- Keeps a pinion on the end of a servo motor's shaft, inside a robot's gear case.
- Datum: the pinion's outer end face. Its bore is Ø24, and its tooth roots lie on Ø46.
- The shaft ends 0.5 mm below that face and has an M8 thread, 20 mm deep. An M8 × 20 cap screw of class 12.9, with a head 8 mm high, holds this part.
- A reducer's turning face lies only 13 mm in front of the datum.
- The teeth are straight, so they give no end thrust; a key takes the torque.
- It runs in grease at up to 4,000 rpm.
- 120 a year.

A plain M8 washer is 16 mm across and would drop into the 24 mm bore, so this one is made: Ø36, with a 9 mm hole. Between the 0.5 mm chamfers of its rim and of the pinion's bore, it bears on a ring 5 mm wide and stays 5 mm inside the tooth roots, out of the way of the mating gear.

The thickness is settled by the room in front. The screw head takes 8 of the 13 mm. A washer of 4 mm leaves 1 mm to the turning face, and there is no space for more.

Because the shaft ends 0.5 mm low, the washer presses on the pinion and not on the shaft, and so holds it endways.

It can't bear the screw's full pull. Fully tightened, an M8 of class 12.9 pulls with about 30 kN. The head presses at a radius of about 5.6 mm and the pinion bears at 12.5 mm, so the washer dishes for good at about π × (27 × 4² / 4 × 305 MPa) / 6.9 mm = 15 kN. The screw is therefore tightened to 10 N m only, which gives about 6 kN, and secured with thread locker. As the teeth give no end thrust, that is enough.

It is turned from C45 bar, which makes both faces parallel and the hole central, as suits a part that spins at 4,000 rpm. The edges have 0.5 mm chamfers.

The part in OpenSCAD (millimetres):

```openscad
// Small washer.

$fn = 96;

WASHER = 4;
CLEARANCE = 9;  // M8, ISO 273, medium
SMALL_WASHER = 36;  // its screw is tightened to 10 N m only, about 6 kN; at about 15 kN the washer would dish
LEAD = 0.5;  // chamfer on each edge

// One side of the turned profile, with a chamfer on each corner
module washer_profile(d, bore, size) {
    width = (d - bore) / 2;
    translate([bore / 2, 0])
        hull() {
            translate([size, 0]) square([width - 2 * size, WASHER]);
            translate([0, size]) square([width, WASHER - 2 * size]);
        }
}

rotate_extrude()
    washer_profile(SMALL_WASHER, CLEARANCE, LEAD);
```
